A combat robot's side rail ends beside a front wheel. This strip carries it round the front of the tyre to the robot's front plate. Two of this hand are needed a year.

Positions are (out from the middle, up from the disc's axis); "ahead" is from the front plate's face.
- Front plate: two M6 screws at (124, 117) and (124, 138). On its face, room is free only between a panel that ends at 103 up and a cover that starts at 147. The tower's side wall ends 146 out.
- Rail: 3 mm aluminium, joined to the strip for good. It ends against a face 24 mm ahead, along the line from (251.8, 113) to (229.4, 158).
- Gusset: a 3 mm aluminium plate in the corner between strip and rail, welded to both. It lies from 113 to 116 up and runs along the strip's back from 153 out to the rail. It is 18 mm deep at 180 out and 36 mm at the rail.
- Tyre: 150 mm diameter, from 152 to 207 out, its axis 195.7 up and 54 mm behind the plate's face. Keep 10 mm clear in front of the tread and 2 mm beside the tyre.
- Load: the robot's 54 kg when it stands on its nose. Harder blows may bend the strip.

The strip must step forward past the tyre and then run outward, so it is one sheet with two right-angle bends. I use 3 mm 5052-H32, which bends, welds to the rail, and dents rather than cracks.

The foot is 38 mm wide, from 108 to 146 up, and fits between panel and cover. A short riser then runs forward, just outside the line of the side wall. The strip itself widens to 45 mm and has its back 24 mm ahead, which leaves 11.6 mm to the tread at the nearest corner. The riser passes the tyre's side with 3 mm to spare. Its end is cut along the rail's slant, so the weld has no gap to fill.

With 540 N in the middle of about 95 mm, held at both ends, the bending moment is 6.4 N·m. On 68 mm³ that is 95 MPa, half of the sheet's yield. Beside a weld, though, 5052 softens to a yield of 65 to 90 MPa, so the strip alone would bend at the rail. The gusset prevents that. It is about 20 mm deep in the middle of the span, and keeps the stress there under 40 MPa even if both ends are taken as hinged, with 12.8 N·m.

Welding pulls the frame about, so the two screw holes are 7.5 mm for M6. The blank is laser cut, and both bends have a 4 mm inside radius.

The model, in CadQuery:

```python
"""Guard. It passes in front of a wheel, from the front plate to the rail.

x runs outward from the start of the foot's bend, 142 mm out from the middle; y runs up from the disc's axis, z ahead from the plate's face.
The rail is given in the robot's axes: u runs back from the plate's face, w up from the disc's axis, and this side's Y is negative.
"""

import math
import cadquery as cq


def sin(a):
    return math.sin(math.radians(a))


def cos(a):
    return math.cos(math.radians(a))


def tan(a):
    return math.tan(math.radians(a))


LOOSE = {4: 5.2, 5: 6.2, 6: 7.5}  # clearance holes in polycarbonate, which grows when warm, and in welded pieces
RIDGE, LEAN, TAPER = 305, 26.5, 7.5  # a flank's half width at the front, its lean and its run-in
SHEET = 3
SHEET_R = 4  # inside radius of both bends
WALL_Y = 140
WALL_T = 6
TOWER_OUT = WALL_Y + WALL_T
ANGLE_HOLE = 16
CORNER_W = 106.5
CORNER_PITCH = 21
CORNER_FRONT = [CORNER_PITCH * k for k in (-1.5, -0.5, 0.5, 1.5)]
GUARD_U, GUARD_W, FOOT_W, FOOT_Y = -27, (113, 158), (108, 146), 113


def flank(u, w):
    """The robot's Y of the rail's outer face at u, w."""
    return -RIDGE + u * tan(TAPER) + w * tan(LEAN)


BEND = SHEET + SHEET_R
GUARD_Y = BEND - TOWER_OUT - SHEET  # the robot's Y at x = 0
FOOT_SCREWS = [(WALL_Y - ANGLE_HOLE, CORNER_W + w) for w in CORNER_FRONT[2:]]

rise = -GUARD_U - 2 * BEND
top = BEND + rise  # z where the riser ends and the second bend starts
strip_x = BEND + SHEET_R  # x where the second bend ends and the strip starts
end = [(GUARD_Y - flank(GUARD_U + SHEET, w), w) for w in GUARD_W]

# foot and its bend
foot = (
    cq.Workplane("XZ", origin=(0, FOOT_W[0], 0))
    .moveTo(FOOT_Y + GUARD_Y, 0)
    .lineTo(0, 0)
    .threePointArc((BEND * sin(45), BEND - BEND * cos(45)), (BEND, BEND))
    .lineTo(SHEET_R, BEND)
    .threePointArc((SHEET_R * sin(45), BEND - SHEET_R * cos(45)), (0, SHEET))
    .lineTo(FOOT_Y + GUARD_Y, SHEET)
    .close()
    .extrude(-(FOOT_W[1] - FOOT_W[0]))
)

riser = (
    cq.Workplane("YZ", origin=(SHEET_R, 0, 0))
    .polyline([(FOOT_W[0], BEND), (FOOT_W[1], BEND), (GUARD_W[1], top), (GUARD_W[0], top)])
    .close()
    .extrude(SHEET)
)

# bend from the riser to the strip
bend = (
    cq.Workplane("XZ", origin=(0, GUARD_W[0], 0))
    .moveTo(strip_x - BEND, top)
    .threePointArc((strip_x - BEND * cos(45), top + BEND * sin(45)), (strip_x, top + BEND))
    .lineTo(strip_x, top + SHEET_R)
    .threePointArc((strip_x - SHEET_R * cos(45), top + SHEET_R * sin(45)), (strip_x - SHEET_R, top))
    .close()
    .extrude(-(GUARD_W[1] - GUARD_W[0]))
)

strip = (
    cq.Workplane("XY", origin=(0, 0, top + SHEET_R))
    .polyline([(strip_x, GUARD_W[0]), *end, (strip_x, GUARD_W[1])])
    .close()
    .extrude(SHEET)
)

screws = (
    cq.Workplane("XY")
    .pushPoints([(y + GUARD_Y, w) for y, w in FOOT_SCREWS])
    .circle(LOOSE[6] / 2)
    .extrude(SHEET, both=True)
)

result = foot.union(riser).union(bend).union(strip).cut(screws)
```
